An output arm for a servo, supplied in the box for short steering linkages.

- Shaft: 25-tooth spline, 5.9 mm over the teeth and 5.15 mm at the roots, usable for 3.8 mm below its end. An M3 x 6 screw with a 5.6 mm head holds the arm on.
- The servo's case rises to 4.2 mm below the shaft's end and must not be touched.
- Several link points between 7 and 17 mm from the axis, with 1.5 mm holes.
- The owner must be able to set the neutral position in steps of 4° or less by refitting the arm.
- Worst torque 0.98 N m; at 16.5 mm the link pulls 59 N.
- No play on the spline. Wet and muddy use.
- 20,000 a year.

One spline tooth is 14.4°, too coarse for the trim. Four arms solve it: a quarter turn is 6.25 teeth, so each arm sits 3.6° differently from the last.

Each arm has four holes, from 7.5 to 16.5 mm. The arm tapers from 8.2 mm at the axis to a 2.4 mm tip radius and is 2 mm thick. At the first hole, 59 N x 9 mm over 14.6 mm³ gives 36 MPa, which PA6-GF30 carries comfortably. R3 blends between the arms keep the corners from cracking.

The moulded socket is 3.5 mm deep and 0.02 mm tight, and ends 0.7 mm above the case. Its 25 teeth see about 13 MPa at stall. The 8.5 mm hub leaves 1.3 mm of wall, and a cone spreads its foot onto the arms. A 1.2 mm web under the screw head clamps the horn to the shaft's end. The gate is at the tip of one arm.

The part in CadQuery (millimetres):

```python
"""Cross horn."""

import math
import cadquery as cq

SPLINE_TEETH, SPLINE_D, SPLINE_ROOT_D, SPLINE_LAND = 25, 5.9, 5.15, 0.1
SOCKET_H, SOCKET_PRESS, HORN_WEB, HORN_SCREW_HOLE, HORN_COUNTERBORE = 3.5, 0.02, 1.2, 3.2, 6
EJECTOR_DEPTH, CROSS_EJECTOR_D = 0.1, 1.8  # the round marks of the ejector pins
CROSS_EJECTOR = (7, -2.1)
HORN_T, HUB_D, HUB_H, HUB_CONE_D, HUB_CONE_H, LINK_HOLE_D, LINK_PITCH = 2, 8.5, 3.5, 10.8, 1.4, 1.5, 3
CROSS_R, CROSS_TIP_R, CROSS_ROOT_W, CROSS_FIRST_HOLE, CROSS_BLEND_R = 19, 2.4, 8.2, 7.5, 3


def level(z):
    return cq.Workplane("XY", origin=(0, 0, z))


def polar(r, angle):
    return (r * math.cos(angle), r * math.sin(angle))


def spline_points(play=0.0):
    """The corners of the 25 V-shaped teeth, the first on +x; play moves them outward."""
    step, tip_r, root_r = 2 * math.pi / SPLINE_TEETH, SPLINE_D / 2 + play, SPLINE_ROOT_D / 2 + play
    tip, root = SPLINE_LAND / 2 / tip_r, (step - SPLINE_LAND / root_r) / 2
    return [polar(r, k * step + a) for k in range(SPLINE_TEETH) for r, a in ((root_r, -root), (tip_r, -tip), (tip_r, tip), (root_r, root))]


def drafted_hub(diameter, z0, z1, draft=1, chamfer=0.2):
    """A round boss of this diameter at z0, which narrows by the draft on its way to its chamfered top at z1."""
    lean = math.radians(draft)
    top_r = diameter / 2 - (z1 - z0) * math.tan(lean)
    return (
        cq.Workplane("XZ")
        .polyline([
            (0, z0),
            (diameter / 2, z0),
            (top_r + chamfer * math.sin(lean), z1 - chamfer * math.cos(lean)),
            (top_r - chamfer, z1),
            (0, z1),
        ])
        .close()
        .revolve(360, (0, 0), (0, 1))
    )


def mouth(diameter, z, size):
    """The lead-in of a hole that opens at z and runs on downward."""
    return cq.Solid.makeCone(diameter / 2, diameter / 2 + size, size, pnt=cq.Vector(0, 0, z - size))


def horn(plate, thickness, hub_d, hub_h, holes, ejectors, ejector_d, hole_d=LINK_HOLE_D):
    """A horn as it lies, hub up: the plate, the splined hub, the seat of the centre screw and the link holes."""
    top = thickness + hub_h
    cone = cq.Solid.makeCone(HUB_CONE_D / 2, hub_d / 2 - 0.1, HUB_CONE_H, pnt=cq.Vector(0, 0, thickness))
    return (
        plate.union(drafted_hub(hub_d, thickness, top))
        .cut(level(thickness).pushPoints(ejectors).circle(ejector_d / 2).extrude(-EJECTOR_DEPTH))
        .union(cone)
        .cut(level(top).polyline(spline_points(-SOCKET_PRESS / 2)).close().extrude(-SOCKET_H))
        .cut(mouth(SPLINE_ROOT_D - 0.1, top, size=0.5))
        .cut(level(0).circle(HORN_COUNTERBORE / 2).extrude(top - SOCKET_H - HORN_WEB))
        .cut(level(0).circle(HORN_SCREW_HOLE / 2).extrude(top))
        .cut(level(0).pushPoints(holes).circle(hole_d / 2).extrude(top))
    )


def arms(count, reach, tip_r, root_w, blend, thickness):
    """Tapered arms with round tips, the first along +x."""
    tip = reach - tip_r
    lean = math.atan2(root_w / 2, tip) - math.asin(tip_r / math.hypot(tip, root_w / 2))
    x, y = tip + tip_r * math.sin(lean), tip_r * math.cos(lean)
    arm = (
        cq.Workplane("XY")
        .moveTo(x, y)
        .lineTo(0, root_w / 2)
        .lineTo(0, -root_w / 2)
        .lineTo(x, -y)
        .threePointArc((reach, 0), (x, y))
        .close()
        .extrude(thickness)
    )
    plate = arm
    for n in range(1, count):
        plate = plate.union(arm.rotate((0, 0, 0), (0, 0, 1), 360 * n / count))
    return plate.edges("|Z").filter(lambda e: math.hypot(e.Center().x, e.Center().y) < reach / 2).fillet(blend)


def arm_holes(count, first, pitch, holes):
    return [polar(first + k * pitch, 2 * math.pi * n / count) for n in range(count) for k in range(holes)]


plate = arms(4, CROSS_R, CROSS_TIP_R, CROSS_ROOT_W, CROSS_BLEND_R, HORN_T)
ex, ey = CROSS_EJECTOR
ejectors = [(ex, ey), (-ey, ex), (-ex, -ey), (ey, -ex)]

result = horn(plate, HORN_T, HUB_D, HUB_H, arm_holes(4, CROSS_FIRST_HOLE, LINK_PITCH, 4), ejectors, CROSS_EJECTOR_D)
```
